Hold the top of a 35 mm cable bundle on the axis of a robot's turret. Below this point the bundle twists by up to 167° each way, and we allow 3 N·m and a 100 N pull along it.

Datum: the bundle's axis and a milled seat in the turret's floor; x forward, y left, z up from the seat.
- A bought clip grips the bundle at z = 30. Its M6 screw is at x = 27.5, and its flat back lies at y = 19.7, facing away from the axis.
- The seat has two M6 threads at x = 56 and 82, y = 51.
- The seat is a recess 2.5 deep, from x = 45.7 to 92.3. It ends at y = 61.3 with 10 mm corner radii and is open toward the axis.

The bundle is greased and the place is damp at times. 300 a year.

The clip's back is upright and the seat is level, so one plate with one square fold joins them. It is laser cut from 6.35 mm S235, folded at 8 mm radius and zinc plated against damp.

The thickness lets the clip's M6 screw go straight into a tapped hole, with no nut to hold behind the bundle. The foot is 46 by 27 mm with 10 mm corners and drops into the recess with 0.3 mm of play, so the recess stops it turning as well as the two screws.

The upright part narrows toward the clip. At the clip's hole about 16 mm of height is left: 3 N·m over 16 × 6.35² / 6 mm³ is 28 MPa, far below yield. The 100 N pull adds about 7 MPa of bending where the arm leaves the fold. Tumbling rounds the edges near the cables.

The part in build123d (millimetres):

```python
"""Harness post.

Drawn with the upright part lying on z = 0, the clip's side down. From the brief's datum, x here is -x, y is z + 220 and z is y - 19.7.
"""

import math
from collections import namedtuple
from build123d import *

X, Y, Z = Vector(1, 0, 0), Vector(0, 1, 0), Vector(0, 0, 1)
Holes = namedtuple("Holes", "spots out d depth kind through", defaults=("drill", False))
Fold = namedtuple("Fold", "start end outline holes tabs", defaults=((),))
Stay = namedtuple("Stay", "face outline clips")


def facing(out, x=0, y=0, z=0):
    """The plane through a point that looks along out."""
    return Plane((x, y, z), x_dir=Y if abs(out.X) > 0.99 else X - out * out.X, z_dir=out)


def clip_eye(bore):
    """The middle of a P-clip's loop, from its screw."""
    return Vector(bore / 2 + CLIP_TAB, 0, bore / 2 + CLIP_BAND + 0.2)


PITCH = {3: 0.5, 4: 0.7, 5: 0.8, 6: 1, 8: 1.25, 10: 1.5, 12: 1.75, 16: 2}
CLEAR = {3: 3.4, 4: 4.5, 5: 5.5, 6: 6.6, 8: 9, 10: 11, 16: 18}
RUN_OUT = 2.5  # pitches of drilled hole under a blind thread
HARNESS_BORE = 35
CLIP_TAB = 10
CLIP_BAND = 2
HARNESS_REACH, _, HARNESS_RISE = clip_eye(HARNESS_BORE)
TWIST_TOP = 250
STAY_SHEET = 6.35
STAY_RADIUS = 8
POST_SEAT = 220
STAY_WIDTH, STAY_LENGTH, STAY_CORNER = 46, 27, 10
STAY_FOOT = [(0, 0), (STAY_WIDTH, 0), (STAY_WIDTH, STAY_LENGTH, STAY_CORNER), (0, STAY_LENGTH, STAY_CORNER)]
STAY_SCREWS = [(x, STAY_LENGTH - STAY_CORNER) for x in (STAY_CORNER, STAY_WIDTH - STAY_CORNER)]
POST_X = -92
POST_FOLD = POST_SEAT + STAY_SHEET + STAY_RADIUS
STAY_TIP = CLIP_TAB - HARNESS_REACH
POST = Stay(Plane((0, HARNESS_RISE, 0), x_dir=-X, z_dir=Y),
            [(POST_X, POST_FOLD), (POST_X + STAY_WIDTH, POST_FOLD), (STAY_TIP, TWIST_TOP - CLIP_TAB, 4), (STAY_TIP, TWIST_TOP + CLIP_TAB, 4), (POST_X, TWIST_TOP + CLIP_TAB, 4)],
            [(-HARNESS_REACH, TWIST_TOP)])


def broken(profile):
    """A turned outline with its chamfers drawn out, as (radius, z)."""
    points, result = [Vector(c[0] / 2, c[1]) for c in profile], []
    for k, (corner, p) in enumerate(zip(profile, points)):
        near = (points[k - 1], points[(k + 1) % len(points)])
        result += [p + (q - p).normalized() * corner[2] for q in near] if len(corner) > 2 else [p]
    return [(p.X, p.Y) for p in result]


def flat(outline):
    """A face from corners, rounded where they have a radius."""
    points = [c[:2] for c in outline]
    area = sum(a[0] * b[1] - a[1] * b[0] for a, b in zip(points, points[1:] + points[:1]))
    with BuildSketch() as sketch:
        Polygon(*(points if area > 0 else points[::-1]), align=None)
        for x, y, radius in (c for c in outline if len(c) > 2):
            fillet(sketch.vertices().sort_by_distance((x, y, 0))[0], radius)
    return sketch.sketch


def pad(width, height, radius, at=(0, 0), angle=0):
    with BuildSketch() as sketch:
        with Locations(at):
            RectangleRounded(width, height, radius, rotation=angle) if radius else Rectangle(width, height, rotation=angle)
    return sketch.sketch


def discs(d, *spots):
    with BuildSketch() as sketch:
        with Locations(*(spots or [(0, 0)])):
            Circle(d / 2)
    return sketch.sketch


def raised(sketch, plane, start, end, taper=0, mode=Mode.ADD):
    """Extrudes a sketch from one offset of a plane to another, narrowing by the taper."""
    boss = extrude(sketch, abs(end - start), Z, taper=taper, mode=Mode.PRIVATE)
    add(plane.offset(start) * (boss if end > start else boss.mirror(Plane.XY)), mode=mode)


def turned(profile, at=Plane.XY, mode=Mode.ADD):
    """Revolves a turned outline about a plane's normal."""
    revolve(Plane(at.origin, at.x_dir, -at.y_dir) * flat(broken(profile)), Axis(at.origin, at.z_dir), mode=mode)


def unreamed(d):
    """The stock drill that goes before a reamer."""
    return d - (0.2 if d <= 13 else 0.5)


def hole_steps(holes):
    """Diameters and depths of a hole; a port is a short thread with its tap drill carried through."""
    if holes.kind == "port":
        return [(holes.d, 1.5 * holes.d), (round(holes.d - PITCH[holes.d], 1), holes.depth)]
    if holes.kind == "tap" and not holes.through:
        return [(holes.d, holes.depth), (round(holes.d - PITCH[holes.d], 1), holes.depth + RUN_OUT * PITCH[holes.d])]
    if holes.kind == "ream" and not holes.through:
        return [(holes.d, holes.depth), (unreamed(holes.d), holes.depth + 1)]
    return [(holes.d, holes.depth)]


def drilled(*patterns):
    tools = []
    for holes in patterns:
        profile = [(0, 0)]
        for d, depth in hole_steps(holes):
            profile += [(d, profile[-1][1]), (d, -depth)]
        with BuildPart() as hole:
            turned(profile + [(0, profile[-1][1])])
        tools += [facing(holes.out, *spot) * hole.part for spot in holes.spots]
    add(tools, mode=Mode.SUBTRACT)


def fold_plane(fold, sheet, radius):
    """The outer face of a flange folded square up: x along the fold, y up from the end of the bend."""
    along = (Vector(fold.end) - Vector(fold.start)).normalized()
    out = along.cross(Z)
    return Plane(Vector(fold.start) + (out + Z) * (sheet + radius), x_dir=along, z_dir=out)


def folded(fold, sheet, radius, plate=Location()):
    """Adds a bend and its flange to the edge of a plate that lies on z = 0; the flange's own tabs are folded the same way."""
    plane, length = Plane(plate * fold_plane(fold, sheet, radius).location), math.dist(fold.start, fold.end)
    edge = Plane(plane.origin, plane.x_dir, plane.y_dir) * pad(length, sheet, 0, (length / 2, sheet / 2))
    revolve(edge, Axis(plane.offset(-sheet - radius).origin, plane.x_dir), 90)
    raised(flat(fold.outline), plane, -sheet, 0)
    for x, y, d in fold.holes:
        raised(discs(d, (x, y)), plane, -sheet, 0, mode=Mode.SUBTRACT)
    for tab in fold.tabs:
        start, end = ((x, -y) for x, y in (tab.end, tab.start))
        folded(tab._replace(start=start, end=end), sheet, radius, plane.location * Rot(X=180))


def stay_fold(stay):
    return Fold(*stay.outline[:2], STAY_FOOT, [(x, y, CLEAR[6]) for x, y in STAY_SCREWS])


def clip_taps(stay):
    return Holes([Vector(spot) for spot in stay.clips], -Z, 6, STAY_SHEET, "tap", True)


stay = POST

with BuildPart() as piece:
    extrude(flat(stay.outline), STAY_SHEET)
    folded(stay_fold(stay), STAY_SHEET, STAY_RADIUS)
    drilled(clip_taps(stay))

result = piece.part
```
